Inside a 200 V motor plug, this insert holds four spring receptacles. The motor's pad is z = 0, z up; the wires arrive from -y. The receptacles are 1.2 mm thick, go in from above and stand from z = 1.4 to 7, at x = ±1.5 and ±4.5, y = 2.4. Each has a lance that springs out 0.45 mm toward +y and must catch just below z = 4.6. They must float, to centre themselves on 0.7 mm pins. The mating socket's mouth is 12 × 3.6 mm, centred at y = 2.4, and its rim is at z = 4.4. The plug's shell is 14.2 × 10.7 mm inside at z = 0, centred at y = 0, narrowing upward by 0.6° a side, with two ribs whose faces stand at y = -0.35; the insert is glued in. Fingers must not reach live metal. 50,000 a year.

The insert is moulded in PBT-GF30 V0, which is flame-retardant and stiff enough for the lances to catch on.

- The nose, 11.8 × 3.4 mm, reaches from z = 4.6 down to 0.2 and has 0.1 mm of play a side in the socket.
- Each receptacle has its own 1.4 mm cavity, so it can float by 0.2 mm. The walls between cavities are 1.6 mm.
- Holes of 0.9 mm with a funnel lead the pins in. The live metal sits 1.2 mm behind them, out of a finger's reach.
- A window 0.7 mm wide on the +y side lets each lance out. It ends at the plate's underside, which is the catch; slides in the mould form it.
- The plate is 1 mm thick and 13.9 mm wide. Its front edge is at y = -0.25, just clear of the shell's ribs.
- Three walls, 1 mm thick and 2.4 mm high, part the crimps, which stand 1.4 mm above the plate.

CAD program (OpenSCAD, mm):

```openscad
// Power plug insert.

$fn = 96;
eps = 0.01;

MOULDED_PLAY = 0.2;  // comes off what slips into or over a moulding
POWER_BODY = [17, 13.5, 11];
PLUG_WALL = 1.4;
POWER_ROW_Y = 2.4;
POWER_NOSE = [11.8, 3.4];
NOSE_R = 0.6;
NOSE_Z = 0.2;
NOSE_LEAD_IN = 0.4;
SHROUD_H = 4.4;
SHROUD_WALL = 0.85;
MATING_DRAFT = 0.6;
INSERT_Z = SHROUD_H + NOSE_Z;
INSERT_T = 1;
INSERT_TOP = INSERT_Z + INSERT_T;
POWER_PITCH = 3;
CONTACT = [1.2, 0.7];
RECEPTACLE_Z = 1.4;
FUNNEL_PLAY = 0.2;
FUNNEL_LEAD_IN = 0.25;
CONTACT_FLOAT = 0.2;
LANCE_WINDOW_W = 0.7;
NOSE_WINDOW_H = INSERT_Z - RECEPTACLE_Z;
BARRIER = [1, 4.2];  // between the power plug's crimps
BARRIER_H = 2.4;
BARRIER_R = 0.3;
PLATE_R = 1;
POWER_PINS = [for (k = [0:3]) [(k - 1.5) * POWER_PITCH, POWER_ROW_Y]];  // U, V, W, earth

function plug_room(body) = [body[0] - 2 * PLUG_WALL, body[1] - 2 * PLUG_WALL];
function shroud_size(nose) = [for (v = nose) v + MOULDED_PLAY + 2 * SHROUD_WALL];
function insert_size(body) =
    [for (v = plug_room(body)) v - 2 * INSERT_TOP * tan(MATING_DRAFT) - MOULDED_PLAY];

POWER_INSERT_FRONT = POWER_ROW_Y - shroud_size(POWER_NOSE)[1] / 2;

// Hull of the children, one set at each corner's centre.
module rounded(size, radius) {
    hull()
        for (x = [-1, 1], y = [-1, 1])
            translate([x * (size[0] / 2 - radius), y * (size[1] / 2 - radius), 0])
                children();
}

module nose_block(nose) {
    tip_r = NOSE_R - (INSERT_Z - NOSE_Z) * tan(MATING_DRAFT);
    lead_in_r = tip_r + NOSE_LEAD_IN * tan(MATING_DRAFT);
    rounded(nose, NOSE_R) {
        translate([0, 0, NOSE_Z])
            cylinder(h = NOSE_LEAD_IN, r1 = tip_r - NOSE_LEAD_IN, r2 = lead_in_r);
        translate([0, 0, NOSE_Z + NOSE_LEAD_IN])
            cylinder(h = INSERT_Z - NOSE_Z - NOSE_LEAD_IN + eps, r1 = lead_in_r, r2 = NOSE_R);
    }
}

// Funnel, pin hole and receptacle cavity in one.
module contact_bore(contact) {
    hole = (contact[1] + FUNNEL_PLAY) / 2;
    c = FUNNEL_LEAD_IN;
    cavity = (contact[0] + CONTACT_FLOAT) / 2;
    rotate_extrude()
        polygon([
            [0, NOSE_Z - eps],
            [hole + c, NOSE_Z - eps],
            [hole + c, NOSE_Z],
            [hole, NOSE_Z + 2 * c],
            [hole, RECEPTACLE_Z],
            [cavity, RECEPTACLE_Z],
            [cavity, INSERT_TOP + eps],
            [0, INSERT_TOP + eps]
        ]);
}

module plate() {
    size = insert_size(POWER_BODY);
    back = size[1] / 2;
    translate([0, (back + POWER_INSERT_FRONT) / 2, INSERT_Z])
        rounded([size[0], back - POWER_INSERT_FRONT], PLATE_R)
            cylinder(h = INSERT_T, r = PLATE_R);
}

module plug_insert(nose, centre, pins, contact) {
    difference() {
        union() {
            difference() {
                translate(centre)
                    nose_block(nose);
                // lance windows, open to the back of the nose
                for (at = pins)
                    translate([at[0] - LANCE_WINDOW_W / 2, at[1], RECEPTACLE_Z])
                        cube([LANCE_WINDOW_W, nose[1], NOSE_WINDOW_H + 2 * eps]);
            }
            plate();
        }
        for (at = pins)
            translate(at)
                contact_bore(contact);
    }
}

module barrier() {
    rounded(BARRIER, BARRIER_R) {
        translate([0, 0, -eps])
            cylinder(h = 2 * eps, r = BARRIER_R);
        cylinder(h = BARRIER_H, r1 = BARRIER_R, r2 = BARRIER_R - BARRIER_H * tan(MATING_DRAFT));
    }
}

union() {
    plug_insert(POWER_NOSE, [0, POWER_ROW_Y, 0], POWER_PINS, CONTACT);
    for (k = [-1:1])
        translate([k * POWER_PITCH, POWER_ROW_Y, INSERT_TOP])
            barrier();
}
```
